Lid for a trailer socket: it shuts itself, latches the plug and carries a magnet. Sizes in mm from the hinge axis, lid shut, y forward, z up.
- Pin 2.5; the body's knuckles end at x ±18.1.
- Mouth face y 5.5, opening 54x17.2, centre z -14.3. Nose in it 50.4x9.4, centre z -13.5, tip y 8.5.
- Bracket face z -24.5.
- Two torsion springs on the pin, 5.4 outside, x 19.9 to 28.4 each side; upper leg bears at y 3, z 3; 36 N·mm each.
- Magnet 1.5x8, along x, at y -0.4, z -7.1, through a passage 10.5 wide under the mouth's roof; from y 2.4 forward the roof is notched through at that width.
- Open about 85°, it rests on the plug, whose rib has its outer face 20 ahead of the pin and 4 below. Hold 100 N.
- At 100° two body ridges stop it: y 2.2, up to z -2.2, x 22.4 to 28.2. Edge load 30 N.
Wet, -30 to 80 °C, 50,000 yearly.

Lid, latch and magnet arm can be one PA6 moulding if slides form the pin holes, spring pockets and hooks.

Two towers stand outside the knuckles. Each is hollow and open below, so the spring goes in before the pin. The pin bears in the tower's inner wall, close beside the knuckle, which keeps it in shear. That wall is only 1.2 mm thick and is the part to test under the 30 N edge load. The tower's rear heel meets the body's ridge.

The front is a bowed skin about 2 mm thick. The nose stands 3 mm out of the mouth, so a hood bulges over it with 0.3 mm clearance ahead and 0.2 mm above. A 24 mm tab at the bottom gives the finger a hold.

The catch is 30 mm wide. Its two hooks are undercut 15 degrees, so a pull draws the lid onto the plug. At the root it is 3.1 mm thick: 100 N x 8 mm gives about 17 MPa. A 10 x 3.1 mm stalk holds the magnet in an end pocket.

The model, in CadQuery:

```python
"""Flap, drawn shut, y forward and z up. The hinge axis is at y = 6, z = 14, not at the origin."""

from math import atan, cos, radians, sin, tan
import cadquery as cq

DRAFT, WALL = 1, 2
UNDER = -6.5
BASE = -10.5
FACE_Y = 11.5
MOUTH_TOP = 8.3
NOSE_W = 50.4
NOSE_H = 9.4
NOSE_Y = 14.5
NOSE_Z = 0.5
REED_Z = 6.9
MAGNET_D, MAGNET_L, MAGNET_Y, STALK_Y, STALK_W, STALK_H, NOTCH_Y = 1.5, 8, 5.6, 4.4, 10, 3.1, 8.4
CATCH_Y, CATCH_W, CATCH_Z, HOOK_L, HOOK_W, HOOK = 2, 30, -6.4, 3, 9.5, 15
HOOD_Y, HOOD_W, HOOD_H, TAB_Y, TAB_W = 16.6, 53, 15, 20, 24
PIN_D = 2.5
PIN_Y = 6
PIN_Z = 14
FLAP_HALF, CHEEK, TOWER_X, TOWER_LEAN, FLAP_BACK, HEEL_Z, PLATE_TOP = 30.5, 1.8, 18.3, 3.3, 2.2, 12.4, 10
SHOULDER, PEAK, BELLY, WAIST, LIP_Y = (FLAP_BACK, 16.5), (10.7, 20.4), (15.1, 2), (13.6, -5.5), 17
RECESS_D, CHEEK_SLOT_Y = 4.2, 10.8
COIL_WIRE = 0.7
COIL_R = 2.35
FLAP_LEG = 3.3
FLAP_LEAN = 5
POCKET_R, POCKET_X, POCKET_END = 2.8, 19.7, 28.5
EYE_R = 3.6
LEAN_COS, LEAN_SIN = cos(radians(FLAP_LEAN)), sin(radians(FLAP_LEAN))
FLAP_TIP = cq.Vector((COIL_R + COIL_WIRE / 2) * LEAN_COS + FLAP_LEG * LEAN_SIN,
                     FLAP_LEG * LEAN_COS - (COIL_R + COIL_WIRE / 2) * LEAN_SIN)
HOOK_X, HOOK_Y, HOOK_Z = (CATCH_W - HOOK_W) / 2, CATCH_Y + HOOK_L, CATCH_Z + HOOK_L * tan(radians(HOOK))


def level(x, y, z):
    return cq.Plane((x, y, z), (1, 0, 0), (0, 0, 1))


def front(y, z=0):
    """The plane across the socket at y; it is drawn in x and z, and faces backward, to -y."""
    return cq.Plane((0, y, z), (1, 0, 0), (0, -1, 0))


def drafted(plane, width, height, length, taper, radius=0):
    """A block on a centred rectangle; it narrows along its length if taper is positive."""
    inset = abs(length) * tan(radians(taper))
    near = cq.Sketch().rect(width, height)
    far = cq.Sketch().rect(width - 2 * inset, height - 2 * inset)
    if radius:
        near = near.vertices().fillet(radius)
        far = far.vertices().fillet(radius - inset)
    return cq.Workplane(plane).placeSketch(near, far.moved(cq.Location(cq.Vector(0, 0, length)))).loft(ruled=True)


def flap_side():
    """The flap seen from its side: tower, bowed front and finger lip."""
    lip_top, lip_foot = (LIP_Y, UNDER - 0.3), (LIP_Y, BASE + 0.4)
    side = (
        cq.Workplane("YZ", origin=(-FLAP_HALF - 1, 0, 0))
        .moveTo(*PEAK)
        .threePointArc(BELLY, WAIST)
        .lineTo(*lip_top)
        .lineTo(*lip_foot)
        .lineTo(FACE_Y, BASE + 0.3)
        .lineTo(FACE_Y, UNDER - 0.7)
        .lineTo(FLAP_BACK, UNDER)
        .lineTo(*SHOULDER)
        .close()
        .extrude(2 * (FLAP_HALF + 1))
    )
    for (y, z), radius in ((PEAK, 2), (SHOULDER, 2), (WAIST, 1), (lip_top, 1.2), (lip_foot, 1.2)):
        side = side.edges(cq.selectors.NearestToPointSelector((0, y, z))).fillet(radius)
    return side


def flap_front():
    """The flap seen from the front: upright cheeks, and towers that lean inward."""
    rise = PEAK[1] + 1 - PLATE_TOP
    turn = 2 * atan(TOWER_LEAN / rise)
    radius = rise / sin(turn)
    outlines = []
    for y in (WALL, LIP_Y + 1):
        inset = (y - WALL) * tan(radians(DRAFT))
        half = FLAP_HALF - inset
        (mid_x, mid_z), (top_x, top_z) = [
            (FLAP_HALF - radius + (radius - inset) * cos(a), PLATE_TOP + (radius - inset) * sin(a))
            for a in (turn / 2, turn)
        ]
        outlines.append(
            cq.Workplane(front(y))
            .moveTo(-half, BASE - 1)
            .lineTo(half, BASE - 1)
            .lineTo(half, PLATE_TOP)
            .threePointArc((mid_x, mid_z), (top_x, top_z))
            .lineTo(-top_x, top_z)
            .threePointArc((-mid_x, mid_z), (-half, PLATE_TOP))
            .close()
            .val()
        )
    return cq.Workplane(obj=cq.Solid.makeLoft(outlines, True))


def tower_gap():
    return drafted(front(0, PLATE_TOP + PIN_Z / 2), 2 * TOWER_X + 0.2, PIN_Z, -LIP_Y, DRAFT / 2)


def spring_pocket():
    """The right tower's: open from below and cored toward the front; it holds the wound spring in line with the pin."""
    middle, top = (POCKET_X + POCKET_END) / 2, FLAP_TIP.y + 0.25
    pocket = (
        cq.Workplane("YZ", origin=(0, PIN_Y, PIN_Z))
        .polyline([(-POCKET_R - 0.05, -3), (FLAP_TIP.x + 0.1, -3), (FLAP_TIP.x, top), (-1.1, POCKET_R), (-POCKET_R, 1.1)])
        .close()
        .extrude(FLAP_HALF)
        .intersect(drafted(level(middle, PIN_Y, PIN_Z + top), POCKET_END - POCKET_X, 4 * POCKET_R, -top - 3, -DRAFT))
    )
    for x, width, ahead in ((POCKET_X + 0.1, 2, 0.6), (POCKET_X + 1.7, 4, 2)):
        core = level(x + width / 2, PIN_Y + FLAP_TIP.x + (ahead - 1) / 2, PIN_Z + 2.6)
        pocket = pocket.union(drafted(core, width, ahead + 1, -5.6, -DRAFT))
    return pocket


def tower_holes():
    """The right tower's pin holes and slot. The pin clears the cheek and bears in the inner wall, next to the knuckle."""
    holes = (
        cq.Workplane(cq.Plane((FLAP_HALF, CHEEK_SLOT_Y, PIN_Z), (1, 0, 0), (0, -1, -0.15)))
        .workplane(offset=-0.6)
        .polyline([(-1, -3.2), (3.5, -3.2), (3.5, 3.2), (-2.3, 3.2), (-1.2, -0.5)])
        .close()
        .extrude(2 * 0.6)
    )
    for x, d in ((TOWER_X, PIN_D + 0.2), (POCKET_END - 0.2, PIN_D + 0.4), (FLAP_HALF - 1.3, RECESS_D)):
        holes = holes.union(cq.Workplane("YZ", origin=(x, PIN_Y, PIN_Z)).circle(d / 2).extrude(FLAP_HALF + 4 - x))
    return holes


def magnet_pocket():
    return (
        cq.Workplane(front(MAGNET_Y + MAGNET_D / 2, REED_Z))
        .rect(MAGNET_L + 0.1, MAGNET_D + 0.1)
        .extrude(MAGNET_Y + MAGNET_D / 2 - STALK_Y)
    )


def make_flap():
    flap = (
        flap_side()
        .intersect(flap_front())
        .edges()
        .filter(lambda e: abs(e.Center().x) > TOWER_X and e.Center().z > PLATE_TOP + 1)
        .fillet(0.6)
    )
    # hood over the nose, and a tab for the finger
    flap = flap.union(drafted(front(HOOD_Y, -0.3), HOOD_W, HOOD_H, HOOD_Y - WAIST[0], -30, 2))
    flap = flap.union(drafted(front(LIP_Y - WALL, BASE + 1.5), TAB_W, WALL, LIP_Y - WALL - TAB_Y, DRAFT, 0.8))
    nose_middle = NOSE_Z + NOSE_H / 2 + 0.1 - (NOSE_H + 1.8) / 2
    flap = flap.cut(
        drafted(front(NOSE_Y + 0.3, nose_middle), NOSE_W + 0.8, NOSE_H + 1.8, NOSE_Y - FACE_Y + 1, -DRAFT / 2, 1.5)
    )
    # hollow behind the front: a land covers the mouth's top, the lower wall shuts on the body
    land = FACE_Y + 0.1
    hollow = (
        cq.Workplane("YZ", origin=(-FLAP_HALF, 0, 0))
        .moveTo(land + 1.3, MOUTH_TOP + 0.4)
        .threePointArc((BELLY[0] - WALL, BELLY[1]), (land, WAIST[1]))
        .lineTo(land, UNDER - 0.8)
        .lineTo(LIP_Y - WALL, UNDER - 1.2)
        .lineTo(LIP_Y - WALL, BASE + 1.8)
        .lineTo(0, BASE + 1.6)
        .lineTo(0, HEEL_Z + 0.4)
        .lineTo(FLAP_BACK + 1.1, HEEL_Z - 0.2)
        .lineTo(land, HEEL_Z - 0.3)
        .lineTo(land, MOUTH_TOP + 0.5)
        .close()
        .extrude(2 * FLAP_HALF)
    )
    width = 2 * (FLAP_HALF - CHEEK) + 0.7
    near = cq.Sketch().trapezoid(width, 2 * LIP_Y, 90 - DRAFT / 2)
    far = cq.Sketch().trapezoid(width - 2 * LIP_Y * tan(radians(DRAFT / 2)), 2 * LIP_Y, 90 - DRAFT / 2)
    cheeks = cq.Workplane(front(0)).placeSketch(near, far.moved(cq.Location(cq.Vector(0, 0, -LIP_Y)))).loft(ruled=True)
    flap = flap.cut(hollow.intersect(cheeks))
    # eyes that close the towers' inner walls under the pin
    eye_half = (POCKET_X - TOWER_X) / 2 - 0.1
    for side in (-1, 1):
        flap = flap.union(
            cq.Workplane("YZ", origin=(side * (TOWER_X + POCKET_X) / 2 - eye_half, PIN_Y, PIN_Z))
            .moveTo(-EYE_R, 0)
            .threePointArc((0, -EYE_R), (EYE_R, 0))
            .close()
            .extrude(2 * eye_half)
        )
    flap = flap.cut(tower_gap())
    for tool in (spring_pocket(), tower_holes()):
        flap = flap.cut(tool).cut(tool.mirror("YZ"))
    # catch: it reaches past the cheeks, rides up the plug's rib on its slope and hooks behind it
    flap = flap.union(
        cq.Workplane("YZ", origin=(-CATCH_W / 2, 0, 0))
        .polyline([(CATCH_Y, CATCH_Z), (CATCH_Y, CATCH_Z - 0.6), (HOOK_Y - 0.5, BASE + 1.9), (land, BASE + 1.8), (land, BASE + 1),
                   (LIP_Y - WALL, BASE + 1), (LIP_Y - WALL, HOOK_Z + 0.1), (FACE_Y - 0.3, HOOK_Z), (HOOK_Y, CATCH_Z)])
        .close()
        .extrude(CATCH_W)
    )
    for x in (-HOOK_X, HOOK_X):
        flap = flap.union(
            cq.Workplane("YZ", origin=(x - HOOK_W / 2, 0, 0))
            .polyline([(CATCH_Y, CATCH_Z), (HOOK_Y, CATCH_Z), (CATCH_Y, HOOK_Z)])
            .close()
            .extrude(HOOK_W)
        )
    # stalk that carries the magnet into the body, with a step that shuts the notch in the mouth's roof
    for top, end in ((REED_Z + STALK_H / 2, STALK_Y), (PLATE_TOP, NOTCH_Y + 0.2)):
        height = top - REED_Z + STALK_H / 2
        flap = flap.union(drafted(front(NOSE_Y - 0.5, top - height / 2), STALK_W, height, NOSE_Y - 0.5 - end, DRAFT / 2))
    return flap.cut(magnet_pocket())


result = make_flap()
```
